A glovebox takes goods in through a vacuum lock with a 390 mm bore. This part closes either end of it.

- **Seat:** a flat ring face, 390 mm inside and 424 mm outside. A bought O-ring, 402 mm bore and 5 mm cord, seals on it with 20 to 28% squeeze. It must stay in the door when the door is open.
- **Drive:** a spindle presses the middle through a 26 mm pad with 5 kN, and with up to 7.8 kN when two strong hands turn it. A cap 12 mm high holds the spindle's head by four M5 screws on a 44 mm circle, which reach 6 mm into the door.
- **Room:** the spindle nut stands 28 mm from the seat. The door with its cap must back off at least 3 mm.
- **Load:** 1 bar from outside, together with the spindle.
- **Handling:** it is swung by hand and rises about 400 mm.
- **Surroundings:** dry inert gas, vacuum, alcohol wipes.
- **Number:** 600 a year.

The door is a plain disc that must bear vacuum and spindle together, yet be light to swing. I turn it from 6061-T6 plate and anodise it. It weighs about 4.5 kg; steel of the same size would weigh 13.

**Thickness, 12 mm.** Vacuum gives 1.24 x 0.1 MPa x (195/12)² = 33 MPa at the centre, and 5 kN on the pad about 75 more. With the 7.8 kN of two strong hands the pad adds about 120 instead, which makes about 150 in all. The alloy yields near 275. At 6 mm the stress would be four times as high, past yield. With the cap, 12 mm leaves 4 mm to back off.

**Seal groove.** It is a dovetail, 4.6 mm wide at the mouth, so the 5 mm cord cannot drop out. Its depth of 3.8 mm gives 24% squeeze. The disc is 424 mm across, like the seat, which leaves metal outside the groove.

**Cap threads.** The four M5 holes are blind, 7.5 mm of thread each. About 1.6 mm of metal stays under their drill points, so no screw opens a leak.

CAD program (CadQuery, mm):

```python
"""Lock door."""

from math import radians, tan
import cadquery as cq

DOOR_D = 424
DOOR_T = 12
DOOR_EDGE = 3
CAP_PCD = 44
CAP_TAP = 5
SHORT_TAP = 7.5
DOOR_SEAL = (402, 5)
GROOVE_DEPTH = 0.76
PITCH = 0.8  # M5
RUN_OUT, CUTTING_EDGE = 2, 59  # pitches of core hole behind a thread; half a drill's point

door = cq.Workplane("XY").circle(DOOR_D / 2).extrude(DOOR_T).faces(">Z").edges().fillet(DOOR_EDGE)

# Dovetail groove for the door seal
groove_r = DOOR_SEAL[0] / 2 + 3
groove_z = GROOVE_DEPTH * DOOR_SEAL[1]
door_groove = (
    cq.Workplane("XZ")
    .polyline([
        (groove_r + 2.3, 0),
        (groove_r + 4.1, groove_z),
        (groove_r - 4.1, groove_z),
        (groove_r - 2.3, 0),
    ])
    .close()
    .revolve(360, (0, 0, 0), (0, 1, 0))
)

# A blind thread with its core hole, down from z = 0
core_r = (CAP_TAP - PITCH) / 2
core_depth = SHORT_TAP + RUN_OUT * PITCH
tapped = (
    cq.Workplane("XZ")
    .polyline([
        (0, 0),
        (CAP_TAP / 2, 0),
        (CAP_TAP / 2, -SHORT_TAP),
        (core_r, -SHORT_TAP),
        (core_r, -core_depth),
        (0, -core_depth - core_r / tan(radians(CUTTING_EDGE))),
    ])
    .close()
    .revolve(360, (0, 0, 0), (0, 1, 0))
    .val()
)
cap_screws = (
    cq.Workplane("XY", origin=(0, 0, DOOR_T))
    .polarArray(CAP_PCD / 2, 45, 360, 4)
    .eachpoint(lambda loc: tapped.moved(loc))
)

result = door.cut(door_groove).cut(cap_screws)
```
